Obstacle radars on a crop spraying drone are mounted on round cross tubes of the landing gear. The radar's back is flat, so something must fit between it and the tube, and again between the tube and the screw heads on the far side.

Datum: the tube's axis, at the radar's middle.
- Tube: 20 mm outside, 1.5 mm wall, with two 4.5 mm cross holes 22 mm either side of the datum.
- Radar: 130 g, with two M4 threads 10 mm deep, also at ±22 mm.
- Screws: M4 × 40, through everything.
- The radar must not rock or turn on the tube, and the tube must not be dented.
- One shape should serve on both sides. Each machine has two radars, so 1,200 pieces a year.
- Exposed to crop chemicals and daily washing.

The piece has the same section along its whole length: flat on one side, hollow on the other. That suits a 6063-T6 extrusion, sawn to 60 mm, drilled twice and anodised. At 1,200 a year it uses over 70 m of bar.

The hollow has the tube's own 10 mm radius and touches it over a 17 mm chord, so the screws press on an area and not on a line. The section begins 5 mm from the axis. Two saddles face to face stay 10 mm apart and always close on the tube, never on each other.

The flat side is 24 mm high and 17 mm from the axis, with 7 mm of metal at the thinnest place. From the far flat to the near one is 34 mm, so an M4 × 40 screw enters the radar by 6 mm, 1.5 diameters, and doesn't touch the bottom.

CAD program (CadQuery, mm):

```python
"""Radar saddle."""

import cadquery as cq

CLEAR = {3: 3.4, 4: 4.5, 5: 5.5, 6: 6.6, 8: 9}
BRACE_D = 20
RADAR_SCREW_Y = 22
SADDLE_X = 17

brace = cq.Workplane("XZ").circle(BRACE_D / 2).extrude(40, both=True)
screws = (
    cq.Workplane("YZ")
    .pushPoints([(-RADAR_SCREW_Y, 0), (RADAR_SCREW_Y, 0)])
    .circle(CLEAR[4] / 2)
    .extrude(SADDLE_X)
)

result = (
    cq.Workplane("YZ", origin=(5, 0, 0))
    .rect(2 * (RADAR_SCREW_Y + 8), 24)
    .extrude(SADDLE_X - 5)
    .cut(brace)
    .cut(screws)
)
```
